This part closes the front stretch of a laser cutting machine's right side, over two steel girders one above the other. The lower girder reaches from 227 to 327 and the upper one from 485 to 635, both with corners rounded by 16. Heights are from the floor, x from the girders' outer face (outward positive), y from a point 1534 behind the front wall.

- Free length 3069, between the front wall and the next cover.
- Fixing lugs 20 wide stand on the upper girder, tops at 660, and under the lower one, undersides at 202. Each has an M5 thread at x = -16, at y = ±475 and ±1425.
- A moving bellows has its lower edge at 666.
- A trim strip fastens with M5 studs at height 375, y = -1434, -497, 440 and 1377.
- A 12 mm plate outside is bolted through to the girder by four M8 screws: y = -1348 and -1420, heights 540 and 600.
- Trays for a cable chain stand outside, from x = 14 outward, at heights 200 to 245, from y = -788 to the rear end. Their arms, 10 thick and welded to the lower girder, pass under the cover at y = -538, 162, 862 and 1362. The arms' tops lie at 194, and from x = 10 outward at 200.
- People lean on it, and fitters take it off by hand.
- 60 a year.

A large, light panel with a painted face calls for folded sheet. DC01, 2 mm thick, is laser-cut, bent and powder-coated.

The section is a C. Its face lies flat against the girders, so a person who leans there pushes on steel. Between their flats, from 311 to 501, 190 mm of sheet are free. A knee's 300 N in the middle, borne by a strip as wide as the span, bends it by 300 x 190² / (4 x 210000 x 2³) = 1.6 mm, at 1.5 x 300 / 2² = 113 MPa, which is under the 140 that DC01 bears at least. Flanges 26 wide grip the lugs from above and below. They stiffen the long edges and put the eight M5 screws on top and underneath, off the visible face. The upper flange ends at 662, which leaves 4 mm under the bellows. The screws on it need button heads, which are 2.75 high and leave 1.25; cap heads, 5 high, would foul the bellows.

The lugs span 458. A C of 458 inside, less some 0.2 for the coat, would jam on them, so the inside height is 459, which leaves 0.8. The lower flange takes up the difference, with its underside at 199; the M5 screws draw it up.

To come off, the cover must move out by 18, past the lugs, and the trays leave it only 12. They are unscrewed first. Their arms stay, and the lower flange would have to pass between lugs at 202 and arms at 200, where 2 mm of sheet and its coat stick. So the cover has four notches 20 wide, one over each arm, through the lower flange and its bend, up to 207. They end in flat sheet, 2 over the bend, leave 5 on each side of an arm and 7 over it, and miss the lugs.

The length is 3068, one less than the opening, as a seam to the next cover. The folds have an inside radius of 4, since so long a bend takes a wider die.

Holes are 5.5 for the lug screws, 6.6 for the studs and 9 for the M8 screws, which clamp the sheet between plate and girder. Cut edges are broken by 0.3 mm, because the cover is handled bare-handed.

The part in FreeCAD (millimetres):

```python
"""Side cover front right. x = 0 is the cover's outer face, 2 outside the girders' face; y = 0 is its middle, and z = 0 the floor.
This cover has no screws for a glide shelf and no cable exit."""

import math
import FreeCAD as App
import Part
from FreeCAD import Vector

HALF_WIDTH = 1150
SKIRT_Z = 200
SHEET, LONG_BEND_R = 2, 4  # the covers; long folds take a wider die
CLEAR = {3: 3.4, 4: 4.5, 5: 5.5, 6: 6.6, 8: 9, 10: 11, 12: 13.5}  # ISO 273
EDGE_BREAK = 0.3  # of the cut edges that a hand meets
CABINET_D, PLATE = 208, 6
BED_Y0 = CABINET_D + PLATE
BED_OUT = HALF_WIDTH - 2 * SHEET
LUG_X = 1130
SEAT_Z = 660
TRAY_L = 1900
TRAY_YS = [1910 + TRAY_L * k for k in range(2)]
TRAY_ARM_DY = (-700, 0, 700)
TRAY_NOTCH = (20, 8)  # across, high; it ends 2 over the bend
COVER_TOP, COVER_FLANGE = SEAT_Z + SHEET, 26
COVER_LOW = SKIRT_Z - 1  # gives the coated cover play over its lugs
COVER_SEAMS = [BED_Y0, 3283]
COVER_LUG_PITCH = 950
STRIP_MARGIN = 57
STUD_Z = 375
STOP_Y = 540
STOP_SCREWS = [(y, z) for y in (140, 212) for z in (540, 600)]  # flush and black
UP = Vector(0, 0, 1)
LEFT = Vector(-1, 0, 0)


def row(count, pitch, middle=0):
    return [middle + pitch * (k - (count - 1) / 2) for k in range(count)]


def holes(points, way, d, depth):
    return [Part.makeCylinder(d / 2, depth, Vector(*p), way) for p in points]


def break_edges(sheet, t, size):
    """Chamfers a sheet's outline and openings on both sides; round holes stay sharp for clinch nuts and studs."""
    narrow = lambda face: 2 * face.Area < t * sum(edge.Length for edge in face.Edges)
    cut = [edge for face in sheet.Faces if narrow(face) for edge in face.Edges if len(edge.Vertexes) > 1]
    edges = [edge for face in sheet.Faces if not narrow(face) for edge in face.Edges if any(edge.isSame(c) for c in cut)]
    return sheet.makeChamfer(size, edges)


def skin(inset, y):
    """One face of the folded section, from the lower flange's edge to the upper one's."""
    r = LONG_BEND_R + SHEET - inset
    x, low, top = -inset, COVER_LOW + inset, COVER_TOP - inset
    m = r * (1 - math.sqrt(0.5))
    a, b = Vector(-COVER_FLANGE, y, low), Vector(x - r, y, low)
    c, d = Vector(x, y, low + r), Vector(x, y, top - r)
    e, f = Vector(x - r, y, top), Vector(-COVER_FLANGE, y, top)
    return [
        Part.LineSegment(a, b).toShape(),
        Part.Arc(b, Vector(x - m, y, low + m), c).toShape(),
        Part.LineSegment(c, d).toShape(),
        Part.Arc(d, Vector(x - m, y, top - m), e).toShape(),
        Part.LineSegment(e, f).toShape(),
    ]


def folded(length):
    """The folded sheet, with its middle at y = 0."""
    y = -length / 2
    ends = [
        Part.LineSegment(Vector(-COVER_FLANGE, y, z), Vector(-COVER_FLANGE, y, z + SHEET)).toShape()
        for z in (COVER_LOW, COVER_TOP - SHEET)
    ]
    edges = skin(0, y) + skin(SHEET, y) + ends
    section = Part.Face(Part.Wire(Part.sortEdges(edges)[0]))
    return section.extrude(Vector(0, length, 0))


def make_side_cover_front_right(edge_break=EDGE_BREAK):
    y0, y1 = COVER_SEAMS[0], COVER_SEAMS[1] - 1
    middle, length = (y0 + y1) / 2, y1 - y0
    strip, strip_l = (y0 + y1 - STRIP_MARGIN) / 2, y1 - STRIP_MARGIN - y0  # the blue strip
    out = BED_OUT + SHEET

    tools = holes([(LUG_X - out, y, COVER_LOW) for y in row(4, COVER_LUG_PITCH)], UP, CLEAR[5], COVER_TOP)
    tools += holes([(0, y + strip - middle, STUD_Z) for y in row(4, (strip_l - 200) / 3)], LEFT, CLEAR[6], SHEET)
    tools += holes([(0, STOP_Y - u - middle, z) for u, z in STOP_SCREWS], LEFT, CLEAR[8], SHEET)

    # the lower flange comes off over the arms of the chain trays
    across, high = TRAY_NOTCH
    for y in [y + dy - middle for y in TRAY_YS for dy in TRAY_ARM_DY]:
        if abs(y) < length / 2:
            corner = Vector(-1.5 * COVER_FLANGE, y - across / 2, COVER_LOW - high)
            tools.append(Part.makeBox(3 * COVER_FLANGE, across, 2 * high, corner))

    cover = folded(length).cut(tools).Solids[0]
    return break_edges(cover, SHEET, edge_break)


result = make_side_cover_front_right()
Part.show(result)
```
